A preloaded recoil spring pushes a yoke away from a grease cylinder. Design the sleeve that is welded to the yoke, keeps that end of the spring centred, and lets a tie bolt hold the preload. Four hundred a year.

Count lengths from the yoke plate's spring side. The plate is 20 mm thick with a 44.5 mm hole. The spring is 48 mm inside. The cylinder's flat end, Ø44 with a bevelled edge, stands 130 mm away; when a stone is caught the yoke moves 30 mm toward it, and must then stop solidly.

The tie bolt is a shoulder screw: shoulder Ø20 × 40, head Ø30 × 14. It is screwed tight into the cylinder's end from the yoke's far side, and its head holds 10.2 kN. The spring pushes the yoke with up to 16.5 kN. Beyond the plate, the idler leaves 14 mm free.

The sleeve is also the recoil stop, so it reaches 100 mm into the spring. That leaves exactly the 30 mm of travel before its end meets the cylinder.

The bolt's shoulder is 40 long, so a floor 10 mm thick puts the head on it when the gap is 30. The stroke is thus the shoulder's length less the floor. The floor's shear is 10.2 kN / (π × 32 × 10) = 10 MPa. Its hole is 20.5, for the shoulder to slide in, and the bore behind it is 32, for the head.

Outside it is 44, which leaves the spring 2 mm all round, with a bevel at the end to lead the spring on. A flange of 56 × 5 lies against the plate's far face. The tie bolt's pull goes through this flange, not through the weld alone, and it stays clear of the idler. The sleeve is turned from S355 bar, which welds readily to the yoke.

CAD program (build123d, mm):

```python
"""Spring guide. The tie bolt's head bears on its floor, and holds the spring's preload."""

from build123d import *

YOKE_T = 20
RECOIL = 30
CORE_D, CORE_FLANGE_D, CORE_PLAY = 44, 56, 0.25  # cylinder and guide, which the spring lies on
TIE_D = 20
TIE_L = 40
CUP_L, CUP_FLANGE_T, CUP_BORE = 100, 5, 32  # the spring guide; its end meets the cylinder at full recoil


def guide_section():
    """From the floor's hole round the outside to the bore; z = 0 is the end that meets the cylinder."""
    r, flange, bore, hole, neck = CORE_D / 2, CORE_FLANGE_D / 2, CUP_BORE / 2, TIE_D / 2 + CORE_PLAY, CUP_L + YOKE_T
    return [(hole, 0), (r - 2, 0), (r, 2), (r, neck), (flange, neck), (flange, neck + CUP_FLANGE_T), (bore, neck + CUP_FLANGE_T), (bore, TIE_L - RECOIL), (hole, TIE_L - RECOIL)]


section = guide_section()

with BuildPart() as part:
    with BuildSketch(Plane.XZ):
        Polygon(*section, align=None)
    revolve(axis=Axis.Z)

result = part.part
```
